We need a soft mount that keeps rotor vibration, up to 600 turns a second, away from the motion sensor on a drone's circuit board.

Take the pad it stands on as z = 0. A plastic post rises through it, 2.48 mm across at the pad and 2.32 at the top, z 4.4, where a canopy foot closes the space. The board is 1.6 mm thick with its underside at z 1.3. It has a 3.1 mm round notch about the post, open to the outside through a 2.4 mm mouth, in an ear 5.6 mm across. The part is fitted to the board first, then pushed over the post with it.

One craft uses four. At the fourth post there is no notch, only a straight board edge 2.48 mm from the post's axis, which the part must just clear. The canopy has no foot there; its front edge crosses the top instead. The board weighs about 5 g with its plugs and hangs on three mounts; at 30 g each takes 0.5 N. That makes 80,000 a year.

Half a newton per mount is little, so softness decides: silicone, compression-moulded, with a loose pin for the bore.

It is a spool 4.4 mm tall that fills the space from pad to canopy foot, so it cannot ride up. The flanges are 4.5 mm across. That overlaps the 3.1 mm notch by 0.7 mm, except at its mouth. It clears the straight edge at the fourth post by 0.23 mm as moulded, and by about 0.17 mm once the post has stretched it. The moulding's diameter and the board's edge each vary by about 0.1 mm, which takes at most 0.05 + 0.1 = 0.15 mm of that. Flanges of 4.8 mm would keep only about 0.03 mm when stretched, and some would touch.

The groove is 1.5 mm wide for a 1.6 mm board, and its neck is 3.2 mm in the 3.1 mm notch, so the board is pinched both ways and does not rattle. With the bore empty, the neck squashes through the 2.4 mm mouth. Once the post fills the bore, it can't get back out.

The bore is 2.2 mm, stretched 0.12 to 0.28 mm by the post, which holds the mount without glue. The outer rims are rounded by 0.4 mm.

The mount alone does not keep out the rotors' own turning. Between post and notch the neck is squeezed to 0.35 mm, so even in soft silicone of 30 Shore A each mount is about 25 N/mm stiff sideways. On three of them the 5 g board resonates at about √(75,000 / 0.005) / 2π = 616 Hz, and only what lies above 1.4 times that, some 870 Hz, is held back. To work from hover up, at 290 turns a second, a mount would have to be under 2.8 N/mm, which so thin a neck cannot be. So the flight board's designer is asked to have its controller filter the speed of each of the four rotors, which the drives report, out of the sensor's signal, up to 600 Hz. The turning still shakes the sensor, but the filter keeps it out of the steering.

The part in build123d (millimetres):

```python
"""Grommet. It stands on the pad at z = 0; PAD_Z, POST_Z and BOARD_Z are heights in the whole drone, and only their differences count here."""

from build123d import *

PAD_Z = 11.4
POST_Z = 15.8
BOARD_Z, BOARD_T = 12.7, 1.6  # the board's underside and its thickness
NOTCH_D = 3.1
GROMMET_D, GROMMET_BORE, GROMMET_PINCH = 4.5, 2.2, 0.1  # stretched on its post, and pinched in its notch
UP = (Align.CENTER, Align.CENTER, Align.MIN)

with BuildPart() as grommet:
    Cylinder(GROMMET_D / 2, POST_Z - PAD_Z, align=UP)
    fillet(grommet.edges().filter_by(GeomType.CIRCLE), 0.4)
    with BuildSketch(Plane.XY.offset(BOARD_Z - PAD_Z + GROMMET_PINCH / 2)):
        Circle(GROMMET_D)
        Circle((NOTCH_D + GROMMET_PINCH) / 2, mode=Mode.SUBTRACT)
    extrude(amount=BOARD_T - GROMMET_PINCH, mode=Mode.SUBTRACT)
    Cylinder(GROMMET_BORE / 2, POST_Z, align=UP, mode=Mode.SUBTRACT)

result = grommet.part
```
